Job: one part that turns on a hose inlet of a fire robot and pulls three spring-loaded catches outward together, so that the hose drops off. A motor cam works it, or a gloved hand.

Datum: the inlet's axis, seen from the mouth.

- It turns on a 98 mm nose, in an axial gap of 6.5 mm between the catches' bodies and a retaining ring.
- The catches have round lugs of 5 mm radius, centred 57.3 from the axis at 60°, 180° and 300°. They must move out to 61.6 and come back by themselves.
- The cam is a disc of 26 radius on a shaft 102 out and 11 below the axis, set 15 off centre. At rest its top is level with the axis; half a turn lifts it. It can push with 1.3 kN.
- A return spring hooks onto a 5 mm pin, 150 out and 8 above the axis.

Water, mud and frost. Two per robot, 120 a year.

Turning has to become three equal radial strokes of 4.3 mm. All of that is flat geometry, so ring, ramps and lever are one laser-cut piece of 6 mm 17-4 PH stainless, with the pin's hole reamed. It is aged to H1025 and then tumbled, so that no burr drags on the lugs.

Each lug rests in a notch. From there a ramp climbs 4.3 mm over 15°. Half a turn of the cam lifts the lever by 17°, which carries the lugs past the ramps' ends. When a hand does the lifting, a tongue 10 mm wide stops the swing. Its round end is centred at 152°, 62.5 from the axis, and its flanks run parallel to the ring's 161° radius, so that it meets the lifted lug squarely, at 18.8°. A round lobe centred only 57.3 out, like the resting lugs, doesn't surely hold: it meets the lifted lug low and wedges it outward at 30°, and tan 30° = 0.58 beats the friction on the catch's two greased faces, 2 × 0.15 = 0.30. A hard pull can ride the lug over such a lobe, and the catches then stay open.

The lever reaches 165 mm out, beyond cam and spring pin, and leaves a hand something to grip. A quarter turn on, the cam touches it 115 mm out. At full push it then bends with 1,333 N × 58 mm = 77 N m at the ring, where it is 22 mm deep: about 160 MPa.

The ring itself decides the steel. Either side of the lever it is only 7.4 mm wide, a section modulus of 55 mm³. Even if nose and lugs take half of the 77 N m, each side bends with 19 N m: about 350 MPa. 304 yields at 210; 17-4 PH, aged to H1025, yields at 1,000 MPa.

Inside each notch the section modulus is only 9.6 mm³. Even this steel yields there at 10 N m, half of what each side carries beside the lever. Nose and lug steady the ring at that place, but how much of the bending reaches it is open. So the first ring must be tried before more are cut: with the catches held halfway up their ramps, it must take 1,333 N on the lever, 115 mm out, and keep its shape.

The bore is 98.4, loose enough for grit. The thinnest place is the 3.1 mm left inside each notch.

CAD program (FreeCAD, mm):

```python
"""Release ring. The pawls' lugs lie in its three notches, and ride up their ramps as the lever rises. 17-4 PH stainless, aged to H1025."""

import FreeCAD as App
import Part
from FreeCAD import Vector
from math import cos, radians, sin

MOUTH_D = 98
PAWLS = (60, 180, 300)
PAWL_LIFT = 4.3
LUG_R = 57.3
LUG_D = 10
RING_T = 6
RING_RAMP = 16
RING_SWING = 19
TONGUE_R = 62.5
TONGUE_W = 10
LEVER_L = 165
ANCHOR_X = 150
ANCHOR_Y = (-40, 8)


def slots(lines, width):
    """Round-ended slots, each given by the centres of its ends."""
    solids = []
    for a, b in lines:
        along = (b - a).normalize() * (width / 2)
        side = Vector(-along.y, along.x, 0)
        wire = Part.Wire([
            Part.LineSegment(a - side, b - side).toShape(),
            Part.Arc(b - side, b + along, b + side).toShape(),
            Part.LineSegment(b + side, a + side).toShape(),
            Part.Arc(a + side, a - along, a - side).toShape(),
        ])
        solids.append(Part.Face(wire).extrude(Vector(0, 0, RING_T)))
    return solids


def lug(r, angle):
    return Vector(r * cos(radians(angle)), r * sin(radians(angle)), 0)


lifted = LUG_R + PAWL_LIFT
stop = PAWLS[1] - RING_SWING  # the ring's radius on which a lifted lug lies at the end of the swing

points = [Vector(MOUTH_D / 4, 0, 0), Vector(LEVER_L, 0, 0), Vector(LEVER_L, 2 * ANCHOR_Y[1], 0), Vector(MOUTH_D / 4, 24, 0)]
lever = Part.Face(Part.makePolygon(points + points[:1])).extrude(Vector(0, 0, RING_T))
corners = [e for e in lever.Edges if e.BoundBox.ZLength > RING_T / 2 and e.CenterOfMass.x > LEVER_L - 0.01]
lever = lever.makeFillet(4, corners)

start = lug(TONGUE_R, stop - 9)
tongue = slots([(start, start - lug(TONGUE_W, stop))], TONGUE_W)  # a tongue, whose flank meets that lug squarely

ring = Part.makeCylinder(lifted - LUG_D / 2, RING_T)
ring = ring.multiFuse([lever] + tongue).removeSplitter()

for notch in slots([(lug(LUG_R, angle - 1), lug(*end)) for angle in PAWLS for end in ((LUG_R, angle + 1), (lifted, angle - RING_RAMP))], LUG_D):
    ring = ring.cut(notch)

ring = ring.cut(Part.makeCylinder((MOUTH_D + 0.4) / 2, RING_T))
ring = ring.cut(Part.makeCylinder(5 / 2, RING_T, Vector(ANCHOR_X, ANCHOR_Y[1], 0)))

result = ring.removeSplitter()
Part.show(result)
```
